Inside a robot link, a double belt pulley turns on a fixed pin. Design the pin. Heights are from its seat, a milled recess 20 mm across in the link's floor. The floor is 11 mm thick there, with an 8 mm hole at the centre, open from below.

The pulley is 26 mm high, and its underside must run 9 mm above the seat. It has a 688 bearing (8 x 16 x 5 mm) flush in each end, outer rings pressed in and a loose spacer sleeve between the inner rings. The inner rings are 10.6 mm outside.

One belt pulls with up to 300 N at 15 mm height, the other with 100 N the opposite way at 29 mm. The first belt is tightened by shifting the pin up to 1.5 mm along the link. The pulley goes on and off from above. 60 a year.

The pin has to slide when loose, hold when tight, and clamp two inner rings without touching the outer ones. I turn it from C45 bar and blacken it.

Its foot is 16 mm across, so it can shift 2 mm in the 20 mm recess. An M5 screw from below has 1.5 mm of play each way in the 8 mm hole. Its 8.5 mm head would bear on only one side of that hole's rim once the pin is shifted, and tip, so a heavy washer, 15 mm across and 2 mm thick, goes under it. The foot ends at 8 mm; a 10.6 mm collar carries on to 9 mm and meets only the lower inner ring.

The journal is 7.99 mm, so the bearings slide on by hand. It stops at 34.5 mm, 0.5 mm below the upper ring's face. An M4 screw with a washer can then squeeze rings and sleeve together.

The weakest place is just above the collar, where the M5 thread ends. The belts pull against each other there, but even the upper one alone gives only 100 N x 20 mm on 42 mm³, or 48 MPa. The M4 screw, tightened to about 4 kN, also stretches the journal: 4000 N on 30.5 mm² adds 131 MPa. Together that is about 180 MPa, and this steel yields at 300 MPa or more.

The model, in FreeCAD:

```python
"""Idler stub. The bearings slide on; it ends short of them, so that its screw clamps both inner rings and their spacer."""

import FreeCAD as App
import Part
from FreeCAD import Vector

SMALL_BEARING = (8, 16, 5, 10.6)
OUTER_SEAT = 11
PULLEY_WIDE = 12
LEVELS = (20, 34, 56)
PITCH = {3: 0.5, 4: 0.7, 5: 0.8, 6: 1, 8: 1.25, 10: 1.5, 12: 1, 16: 2, 22: 1, 32: 1.5}
Z = Vector(0, 0, 1)


def drill(shape, point, direction, d, depth):
    """A hole from point, along direction."""
    return shape.cut(Part.makeCylinder(d / 2, depth, point, direction))


def tap(shape, point, direction, d, depth):
    """Blind tapped hole, drilled three pitches deeper than its thread."""
    shape = drill(shape, point, direction, d, depth)
    return drill(shape, point, direction, round(d - PITCH[d] + 1e-3, 1), depth + 3 * PITCH[d])


def turned(*steps, edge=0.5):
    """Revolves an outline of (diameter, z) corners about z; corners marked (diameter, z, True) get a lead-in chamfer."""
    corners = [Vector(s[0] / 2, 0, s[1]) for s in steps]
    points = []
    for i, corner in enumerate(corners):
        if len(steps[i]) > 2:
            for neighbour in (corners[i - 1], corners[(i + 1) % len(corners)]):
                points.append(corner + (neighbour - corner).normalize() * edge)
        else:
            points.append(corner)
    half = Part.Face(Part.makePolygon(points + [points[0]]))
    return half.revolve(Vector(0, 0, 0), Z, 360)


IDLER_HIGH = LEVELS[1] - LEVELS[0] + PULLEY_WIDE

bore, inner = SMALL_BEARING[0] - 0.01, SMALL_BEARING[3]
foot = LEVELS[0] - OUTER_SEAT
top = foot + IDLER_HIGH - 0.5
stub = turned((0, 0), (16, 0, True), (16, foot - 1), (inner, foot - 1), (inner, foot), (bore, foot), (bore, top, True), (0, top), edge=0.3)
stub = tap(stub, Vector(0, 0, 0), Z, 5, 9.5)
stub = tap(stub, Vector(0, 0, top), -Z, 4, 9)

result = stub
Part.show(result)
```
